When the wearer of a load-carrying frame stands on his right leg, a lever at that hip presses on a buffer and keeps the pelvis level. Design the lever. Datum: the hip pin's axis, on the face toward the leg's arm; x toward the wearer's right, y backward, z up.

1. Hip pin: 25 mm, fast in this piece. It runs in the pelvis, whose bush flange begins at y = 16.
2. Arm: flat end at y = 0, centred at x = 105, 44 mm wide and 54 mm high, with a 36 mm bore, four M8 threads at ±14.5 and ±19.5 mm, and a 5 mm dowel 22.5 mm above centre. It brings 263 Nm of twist.
3. Buffer: 40 mm across, lying along x at y = −7.5, z = 88. Its free end must be met at x = −12.3. It pushes with 2.1 kN at each step and 3.2 kN at the end of travel.
4. An 8 mm stop pin at x = 45 points backward.

One is needed a year.

The buffer's push and the arm's twist meet at the hip pin, so I join all three places in one 16 mm plate, which just fills the space up to the bush. It is milled from 7075-T6.

An ear rises to z = 108. At its top a pad, 10 mm thick, reaches forward to y = −27.5 and covers the whole buffer. The ear's weakest section is at z = 41, where it is 21 mm wide. There 2.1 kN bends it with 100 Nm, which gives about 85 MPa. Since the buffer's axis lies 15.5 mm ahead of the plate's middle, it also twists the ear with 33 Nm, which adds some 28 MPa of shear. Both are half as much again at the end of travel.

The hip pin needs a long seat, so a 42 mm boss adds 6 mm in front and gives 22 mm in all. A 3 mm spigot enters the arm's bore and centres it. It is bored hollow to save mass.

The part in CadQuery (millimetres):

```python
"""Right rocker. The finished part's x points to the wearer's left, so the brief's x values change sign; y and z are the brief's."""

import math
import cadquery as cq

LEG_X = 280
PLAY = 0.04  # off spigots and ribs
LEAD = 0.5  # lead-in chamfers
CLEARANCE = {3: 3.4, 4: 4.5, 5: 5.5, 6: 6.6, 8: 9}
DOWEL_DEPTH, DOWEL_SLIP = 8, 5.03
TIGHT = {5: 4.98, 6: 5.98, 8: 7.97, 10: 9.97}
STOP_PIN = 8
ARM_WIDE = 44
ARM_HIGH = 54
ARM_BORE = 36
ARM_SCREWS, ARM_DOWEL = [(x, z) for x in (14.5, -14.5) for z in (19.5, -19.5)], 22.5
HIP_PIN = 25
SPREAD_X, SPREAD_HUB, SPREAD_STOP_X = 175, 132, 45
ROCKER_THICK, ROCKER_BOSS = 16, (42, 6)
BUFFER, BUFFER_LONG, BUFFER_SQUEEZE, BUFFER_Y, BUFFER_Z = 40, 80, 1.7, -7.5, 88  # it has room to bulge in front of the pelvis


def reamed(spot, d, depth=DOWEL_DEPTH):
    """The cutter for a blind dowel hole, going in along +y; its end is as a 140 degree drill leaves it."""
    core = round(d - 0.2, 1)
    tip = depth + 1 + core / 2 * math.tan(math.radians(20))
    return (
        cq.Workplane("XY", origin=spot)
        .polyline([(0, 0), (d / 2, 0), (d / 2, depth), (core / 2, depth), (core / 2, depth + 1), (0, tip)])
        .close()
        .revolve(360, (0, 0, 0), (0, 1, 0))
    )


def spigot(spot, d, high, lead=LEAD):
    """A round spigot standing out along -y."""
    return cq.Workplane("XZ", origin=spot).circle(d / 2).extrude(high).faces("<Y").chamfer(lead)


reach, ear, half = LEG_X - SPREAD_X, SPREAD_HUB / 2 - BUFFER_LONG + BUFFER_SQUEEZE, ARM_HIGH / 2
end, top = reach + ARM_WIDE / 2, BUFFER_Z + BUFFER / 2

plate = (
    cq.Workplane("XZ", origin=(0, ROCKER_THICK, 0))
    .polyline([(end, -half), (end, half), (ear, half), (ear, top), (ear - 10, top), (ear - 26, 10), (ear - 8, -half)])
    .close()
    .extrude(ROCKER_THICK)
    .edges("|Y")
    .filter(lambda e: e.Center().x < 0 and e.Center().z < top - 1)
    .fillet(14)
)
buffer_seat = cq.Workplane("XZ").center(ear - 5, BUFFER_Z).rect(10, BUFFER).extrude(BUFFER / 2 - BUFFER_Y)

rocker = (
    plate.union(buffer_seat)
    .union(spigot((0, 0, 0), *ROCKER_BOSS))
    .union(spigot((reach, 0, 0), ARM_BORE - PLAY, 3))
    .copyWorkplane(cq.Workplane("XZ", origin=(0, -ROCKER_BOSS[1], 0)))
    .pushPoints([(reach, 0)])
    .hole(ARM_BORE - 8)
    .pushPoints([(0, 0)])
    .cskHole(HIP_PIN, HIP_PIN + 2 * LEAD, 90)
    .pushPoints([(SPREAD_STOP_X, 0)])
    .hole(TIGHT[STOP_PIN])
    .pushPoints([(reach + x, z) for x, z in ARM_SCREWS])
    .hole(CLEARANCE[8])
    .cut(reamed((reach, 0, ARM_DOWEL), DOWEL_SLIP))
)

result = rocker.mirror("YZ")
```
